In a cargo drone, two flat decks lie 50 mm apart, and four legs stand outside them. This member ties one leg to the decks.

Taking x = 0 on the leg's axis, positive outward, and z = 0 midway between the decks:
- The leg ends in a round upright socket, 27.4 mm across, which passes right through the member. Its two M5 threads face sideways at z = 14.
- The decks lie on the member's top and bottom. Two M5 bolts clamp them at x = -155.8 and -225.8, each in a 10 mm round sleeve as tall as the gap.
- Hard landing: 0.9 kN upward at the leg.
- Room: up to 25 mm beyond the leg's axis, and inward to x = -250.
- Dry, inside a fuselage. 160 a year.

The member is a cantilever from the outer bolt: 0.9 kN x 156 mm = 140 N m. Box tube suits that, and at 50 mm tall it fills the gap between the decks. In 30 x 50 x 1.5 mm 6061-T6, with the sleeve's hole taken out of top and bottom, the section modulus is about 2,440 mm³ and the stress 57 MPa.

It is sawn to 261 mm and milled. The socket's bore is 27.5 mm, while the tube is only 27 mm wide inside. The cutter therefore bites 0.25 mm into each side wall and leaves a shallow seat that fits the socket's curve. Screws through 5.5 mm holes in the side walls pull both seats on to it.

The 10.1 mm holes for the sleeves go through top and bottom, so the bolts clamp deck against sleeve and don't crush the thin box.

The model, in CadQuery:

```python
"""Spar. Box tube from the decks to a leg, bored into its side walls so that two screws clamp them on the socket; the origin lies on the leg's axis."""

import math
import cadquery as cq

CLEAR = {3: 3.4, 4: 4.5, 5: 5.5, 6: 6.6}  # ISO 273 medium
POST_X, POST_Y = 303, 270
DECK_GAP = 50
SPAR_W, SPAR_WALL, SPAR_FROM, SPAR_PAST, SPAR_BOLTS = 30, 1.5, 165, 20, (180, 250)
SLEEVE_D = 10
SLEEVE_PLAY = 0.1
POST_S = math.hypot(POST_X, POST_Y)
SOCKET_D = 27.4
SOCKET_PLAY = 0.1
SOCKET_SCREW_UP = 14

bores = (
    cq.Workplane("XY")
    .circle((SOCKET_D + SOCKET_PLAY) / 2)
    .pushPoints([(s - POST_S, 0) for s in SPAR_BOLTS])
    .circle((SLEEVE_D + SLEEVE_PLAY) / 2)
    .extrude(DECK_GAP, both=True)
)
screw = (
    cq.Workplane("XZ")
    .center(0, SOCKET_SCREW_UP)
    .circle(CLEAR[5] / 2)
    .extrude(SPAR_W, both=True)
)

spar = (
    cq.Workplane("YZ", origin=(SPAR_PAST, 0, 0))
    .rect(SPAR_W, DECK_GAP)
    .rect(SPAR_W - 2 * SPAR_WALL, DECK_GAP - 2 * SPAR_WALL)
    .extrude(SPAR_FROM - POST_S - SPAR_PAST)
    .cut(bores)
    .cut(screw)
)

result = spar
```
